We protect a robot's elbow with a friction clutch that slips at 200 N m. Design its hub, which is fixed to the reducer's output. Heights are from the output's face.

The output ring is 62 mm across, with eight M4 threads on a 55 mm circle. The hub's foot turns inside a 67 mm bore in the elbow's wall, which reaches up to z = 7. An encoder ring of 71 mm bore lies on that wall. Then come, in order: a friction lining (45.5 x 66 x 1) that rubs on the hub from z = 9; the arm's link, 10 thick, which turns on a 45 mm diameter when the clutch slips; a second lining of 1 mm; a pressure plate of 3; a disc spring of 4; and a KM9 lock nut (M45 x 1.5), 10 wide. The nut is set to 13 kN. The plate must not turn on the hub, and it passes half the torque.

A 17 mm cable sleeve runs through the centre and is held here. The clutch runs dry. 80 a year.

The hub is a flange with a threaded neck, turned in one piece from 42CrMo4. Its flange is a friction face and its neck takes the nut's fine thread, and aluminium would wear at both.

The flange is 66 mm across, to back the whole lining, and 9 mm thick. It clears the wall's bore by 0.5 mm all round. The eight M4 heads have to lie under that lining, so they are sunk 0.3 mm below its face, with 4.7 mm of steel beneath them.

The neck is 45 mm across and 29 mm long. It stays round where the link turns on it. From there to its end it has two flats, 38 mm apart, that keep the plate from turning. A 31 mm bore lightens it and still leaves 3.5 mm behind the flats; the nut's 13 kN pulls that section with about 20 MPa. In the flange the bore narrows to 17 mm, to hold the cable sleeve.

The model, in build123d:

```python
"""Elbow clutch hub. z = 0 is the reducer's fixed face, 1 mm below the output's face, so heights here are 1 mm more than in the brief."""

from math import cos, dist, radians, sin
from build123d import *

REDUCER = {
    32: dict(d=118, length=42, pcd=106, screw=5, pilot=90, out=84, out_pcd=72, out_screw=5, shaft=35, bore=26, tube=(22, 25), wall=8, flange=9, encoder=(46, 57), seal=(58, 60.5), screws=(8, 0), lead=157.5),
    25: dict(d=85, length=52, pcd=75, screw=4, pilot=67, out=62, out_pcd=55, out_screw=4, shaft=25, bore=18, tube=(15, 17), wall=8, flange=9, encoder=(35.5, 40), seal=(40.5, 42.8), screws=(12, 15), lead=90),
    17: dict(d=62, length=26, pcd=54, screw=3, pilot=45, out=42, out_pcd=34, out_screw=3, shaft=15, bore=10, tube=(7, 9), wall=5, flange=6, encoder=(24, 30.5), seal=(31.1, 33.6), screws=(6, 0), lead=90)}
LONG_32 = "32 long"
REDUCER[LONG_32] = {**REDUCER[32], "d": 110, "length": 62, "pcd": 100}
CLUTCH = {  # by journal: outside diameter, width over the flats, and the thicknesses of link, plate, spring and nut
    45: dict(d=66, flats=38, web=10, plate=3, spring=4, nut=10), 25: dict(d=44, flats=20, web=6, plate=2, spring=2.5, nut=7)}
JOURNAL = {32: 45, 25: 45, 17: 25}
LINING_T = 1
CLEARANCE = {2: 2.4, 2.5: 2.9, 3: 3.4, 4: 4.5, 5: 5.5, 6: 6.6, 8: 9, 10: 11}
CAP_HEAD = {2: 3.8, 2.5: 4.5, 3: 5.5, 4: 7, 5: 8.5, 6: 10, 8: 13, 10: 16}
CUT = Mode.SUBTRACT
ON_Z = Plane.XY
DOWN = (Align.CENTER, Align.CENTER, Align.MAX)


def polar(r, angle, at=(0, 0)):
    return at[0] + r * cos(radians(angle)), at[1] + r * sin(radians(angle))


def ring_of(r, count, first=0, at=(0, 0)):
    return [polar(r, first + 360 * k / count, at) for k in range(count)]


def outline(*points):
    """A polygon; a third number rounds that corner."""
    with BuildSketch() as s:
        turn = sum(a[0] * b[1] - a[1] * b[0] for a, b in zip(points, points[1:] + points[:1]))
        Polygon(*[p[:2] for p in (points if turn > 0 else points[::-1])], align=None)
        for p in points:
            if len(p) > 2 and p[2]:
                fillet(s.vertices().sort_by_distance((*p[:2], 0))[0], p[2])
    return s.sketch


def slab(u0, u1, v0, v1, r=0):
    return outline((u0, v0, r), (u1, v0, r), (u1, v1, r), (u0, v1, r))


def pad(sketch, plane, w0, w1, mode=Mode.ADD):
    """The sketch, extruded from w0 to w1 along the plane's normal."""
    extrude(plane.offset(w0).location * sketch, amount=w1 - w0, dir=plane.z_dir, mode=mode)


def pocket(sketch, plane, w0, w1):
    pad(sketch, plane, w0, w1, CUT)


def turned(*points, plane=ON_Z, mode=Mode.ADD):
    """A profile of (radius, height), revolved about the plane's normal; a third number chamfers that corner."""
    profile = []
    for k, p in enumerate(points):
        if len(p) > 2:
            for q in (points[k - 1], points[(k + 1) % len(points)]):
                f = p[2] / dist(p[:2], q[:2])
                profile.append((p[0] + f * (q[0] - p[0]), p[1] + f * (q[1] - p[1])))
        else:
            profile.append(p)
    revolve((plane.location * Plane.XZ.location * outline(*profile)).faces(), Axis(plane.origin, plane.z_dir), mode=mode)


def seats(plane, w, points, way=1):
    """Places of screws: each on the face that its head bears on, with z toward the head."""
    return [plane.location * Location((u, v, w), (0 if way > 0 else 180, 0, 0)) for u, v in points]


def holes(places, d, depth, start=0):
    with Locations(*[place * Pos(0, 0, -start) for place in places]):
        Cylinder(d / 2, depth, align=DOWN, mode=CUT)


def clear(places, m, depth, sunk=0):
    """Clearance holes, with counterbores that reach "sunk" above the seats."""
    holes(places, CLEARANCE[m], depth)
    if sunk:
        holes(places, CAP_HEAD[m] + (0.5 if m < 6 else 1), sunk, -sunk)


def output_screws(size, z):
    return seats(ON_Z, z, ring_of(REDUCER[size]["out_pcd"] / 2, 6 if size == 17 else 8))


def web_z(size):
    """Where the link's web begins, over the reducer's face."""
    return 1 + REDUCER[size]["flange"] + LINING_T


def hub_end(size):
    c = CLUTCH[JOURNAL[size]]
    return web_z(size) + c["web"] + LINING_T + c["plate"] + c["spring"] + c["nut"]


def hub_screws(size):
    return output_screws(size, 1 + REDUCER[size]["flange"] - REDUCER[size]["out_screw"] - 0.3)


size = 25

u, journal = REDUCER[size], JOURNAL[size]
c, top, end = CLUTCH[journal], 1 + u["flange"], hub_end(size)
with BuildPart() as hub:
    r, bore = max(u["out"], c["d"]) / 2, c["flats"] / 2 - 3.5
    turned((u["tube"][1] / 2, 1, 0.5), (r, 1, 0.3), (r, top, 0.3), (journal / 2, top), (journal / 2, end, 1), (bore, end, 1), (bore, top), (u["tube"][1] / 2, top))
    for side in (-1, 1):
        pocket(slab(-journal, journal, side * c["flats"] / 2, side * journal), ON_Z, web_z(size) + c["web"], end)
    clear(hub_screws(size), u["out_screw"], top, u["out_screw"] + 0.3)

result = hub.part
```
